When our racing quadcopter lands upside down, something has to meet the ground before the antenna does. This piece is the craft's highest point and takes 200 N straight down on its tip.

It stands on a flat roof plate 2 mm thick. Take the body's centre on the plate's upper face as origin, nose toward -y. Two M3 screws at (±15, -34) go through the piece and the plate into posts. Between the posts the plate narrows to 12.4 mm, and it is weakest around the centre.

The case leaves 38 mm above the plate. The antenna's top is 14 mm above the plate, near y = 50. In flight the piece must not hook on gates or nets. Keep it light. 300 a year, without moulds.

The tip stands 28 mm above the plate, twice the antenna's height and 10 mm under the limit.

The nose edge rises in one long slope from y = -38.6 to the tip, so a net or gate edge slides over it. The base runs back to y = 4. The tip's centre overhangs it by 5.7 mm, so a landing pulls on the two screws with only 200 x 5.7/38 = 30 N.

PA12, printed from powder, is tough and needs no mould. The body is hollow with side walls of 1.4 mm and open underneath, where the powder leaves. The cavity stops 5 mm below the top, so the part that hits the ground is solid.

A foot 2.4 mm thick spreads to both screws, with 3.4 mm holes. A 3 mm cove joins foot and body, where a side blow would otherwise start a crack.

The model, in CadQuery:

```python
"""Fin. Stands on z = 0, the top plate's upper face."""

import math
import cadquery as cq

M3_HOLE = 3.2
POST_X, POST_Y = 15, 34
FOOT_T, FOOT_EAR, FOOT_ROUND, COVE_R, TIP_R = 2.4, 4.2, 0.7, 3, 0.8
FIN_WALL = 1.4  # hollow, and open underneath
FIN = [  # height above the top plate, nose y, tail y, width at the nose, width at the tail
    (0, -38.6, 4, 13, 10),
    (3, -35.8, 4.5, 12.2, 9.6),
    (7, -29.4, 5.3, 11.5, 9),
    (12, -20.5, 6.6, 10.6, 8),
    (18, -10, 8.5, 8.8, 6.9),
    (23, -1.7, 10.4, 7, 5.9),
    (26.5, 4.2, 12, 5.8, 5.3),
    (28, 7.2, 12.2, 4.4, 4.2)]
CORNERS = [(-1, -1), (1, -1), (1, 1), (-1, 1)]
POSTS = [(sx * POST_X, sy * POST_Y) for sx, sy in CORNERS]


def outline(corners):
    """A closed wire through corners (x, y, radius)."""
    face = cq.Face.makeFromWires(cq.Wire.makePolygon([cq.Vector(x, y, 0) for x, y, _ in corners], close=True))
    for x, y, radius in corners:
        if radius:
            face = face.fillet2D(radius, cq.NearestToPointSelector((x, y, 0)).filter(face.Vertices()))
    return face.outerWire()


def both_sides(half):
    """Corners of the +x half, front to rear, and their mirror images."""
    return half + [(-x, y, r) for x, y, r in reversed(half) if x]


def ear(x, y, radius, start, end):
    """Two corners that wrap an outline round a screw, from one outward direction to another."""
    step = math.radians(end - start) / 4
    turns = [math.radians(start) + k * step for k in (1, 3)]
    return [(x + radius * math.cos(a) / math.cos(step), y + radius * math.sin(a) / math.cos(step), radius - 0.2) for a in turns]


def fin_body(rows):
    sections = [
        outline(both_sides([(front / 2, nose, 0.42 * front), (rear / 2, tail, 0.42 * rear)])).moved(cq.Location((0, 0, z)))
        for z, nose, tail, front, rear in rows]
    return cq.Workplane(obj=cq.Solid.makeLoft(sections))


body = fin_body(FIN)
plan = outline(both_sides([(0, -POST_Y - 6.4, 11), (7.5, -POST_Y - 3, 8), *ear(POST_X, -POST_Y, FOOT_EAR, -102, 31), (9, -16, 5), (3, -12, 0)]))

fin = cq.Workplane("XY").box(4 * POST_X, 4 * POST_Y, FOOT_T, centered=(True, True, False)).union(body)
root = fin.faces("|Z").faces(">Z[-2]").val().innerWires()[0]
fin = fin.newObject(root.Edges()).fillet(COVE_R)
fin = fin.intersect(
    cq.Workplane("XY").add(plan).toPending().offset2D(-FOOT_ROUND - 0.1).extrude(FOOT_T + 2 * COVE_R))

foot = cq.Workplane("XY").add(plan).toPending().extrude(FOOT_T).faces(">Z").edges().fillet(FOOT_ROUND)
fin = fin.union(foot).union(body)
fin = fin.faces(">Z").edges().fillet(TIP_R)
fin = fin.cut(fin_body([
    (z, nose + 2.6 * FIN_WALL, tail - FIN_WALL, front - 2 * FIN_WALL, rear - 2 * FIN_WALL)
    for z, nose, tail, front, rear in FIN[:-2]]))
fin = fin.cut(cq.Workplane("XY").pushPoints(POSTS[:2]).circle(M3_HOLE / 2 + 0.1).extrude(FOOT_T))

result = fin
```
